This plate closes part of a machine's deck and carries the posts of a raised linear guide.

Take x from the machine's centre line and y from its front face. The neighbouring deck plates meet it at x = 850 and x = 1,280. The deck runs from y = 0 to 2,804.

Below it, cross tubes 100 wide lie at y = 52, 952, 1,852 and 2,752. Ties cover x = 770 to 870 and 1,080 to 1,280. Six posts, 80 square, stand at x = 1,110 and 1,250, y = 415, 1,330 and 2,245; together they bring about 2 kN. Pads 80 deep lap the inner joint as far as x = 930, every 410 mm from y = 415 to 2,465.

Two cable bundles come up at (940, 2,570) and (1,010, 2,645), each through a rubber grommet for an 80 mm hole in a 6 mm wall. The console's foot takes an M5 screw at (1,000, 168).

People may step on it. 80 a year, one for each side.

One strip over the full depth ties all four cross tubes together and leaves no cross joint under the posts. It is laser-cut from 6 mm S235 and welded down.

The strip is 428 x 2,804 mm. Its long edges lie on the ties, with a 2 mm gap to each neighbour. All six posts stand over the outer tie, but for 10 mm at their edges, so the sheet itself spans only the 210 mm between ties. The three outer posts reach x = 1,290, 11 mm past the strip's edge: their outer walls stand on the next plate, across the joint. Their other three walls are welded to this one. The load travels along the guide, so the posts don't share it evenly; but even the whole 2 kN on one post would put only 2.5 N/mm2 on the 200 mm or so of 4 mm wall that stands here.

The 6 mm suits the cable grommets and gives the console's M5 screw a thread 1.2 diameters long, so no nut is needed underneath. That thread is tapped after welding.

The two 80 mm cable holes fall between the ties and clear the rear cross tube. Their centres are 103 mm apart, which leaves about 23 mm of steel between them.

Every hole goes straight through, so the same plate turned over fits the other side.

The part in FreeCAD (millimetres):

```python
"""Side deck plate."""

import math
import FreeCAD as App
import Part
from FreeCAD import Vector

HALF_WIDTH = 1500
DECK_T = 6
SEAM = 2
SKIN_T = 2
FRAME_W = 100
BAY, BAYS = 900, 3
ROWS = [SKIN_T + FRAME_W / 2 + BAY * k for k in range(BAYS + 1)]
DEPTH = ROWS[-1] + FRAME_W / 2
DECK_SEAMS = (780, 850, 1280)  # the first on the left only
SHUTTLE_RISER = (940, 2570)
GANTRY_RISER = (1010, 2645)
RISER_D = 80
CONSOLE_FACE = 44
CONSOLE_RUN = 50
CONSOLE_SLOPE = 40
CONSOLE_RIDGE = CONSOLE_FACE + CONSOLE_RUN * math.tan(math.radians(CONSOLE_SLOPE))
CONSOLE_BACK = CONSOLE_RUN + (CONSOLE_RIDGE - SKIN_T) / math.tan(math.radians(CONSOLE_SLOPE))
CONSOLE_SCREW_XS, CONSOLE_SCREW_Y = (250, 700, 1000), CONSOLE_BACK + 18


def deck(xs, *drillings):
    """A deck plate between two seams, where it lies on the right; the left one is the same turned over."""
    x0 = xs[0] + SEAM / 2
    x1 = xs[1] - SEAM / 2 * (xs[1] < HALF_WIDTH)
    piece = Part.makeBox(x1 - x0, DEPTH + SKIN_T, DECK_T, Vector(x0, 0, -DECK_T / 2))
    for d, spots in (*drillings, (5, [(x, CONSOLE_SCREW_Y) for x in CONSOLE_SCREW_XS if xs[0] < x < xs[1]])):
        for x, y in spots:
            piece = piece.cut(Part.makeCylinder(d / 2, DECK_T + 2, Vector(x, y, -DECK_T / 2 - 1)))
    return piece


result = deck(DECK_SEAMS[1:], (RISER_D, [SHUTTLE_RISER, GANTRY_RISER]))
Part.show(result)
```
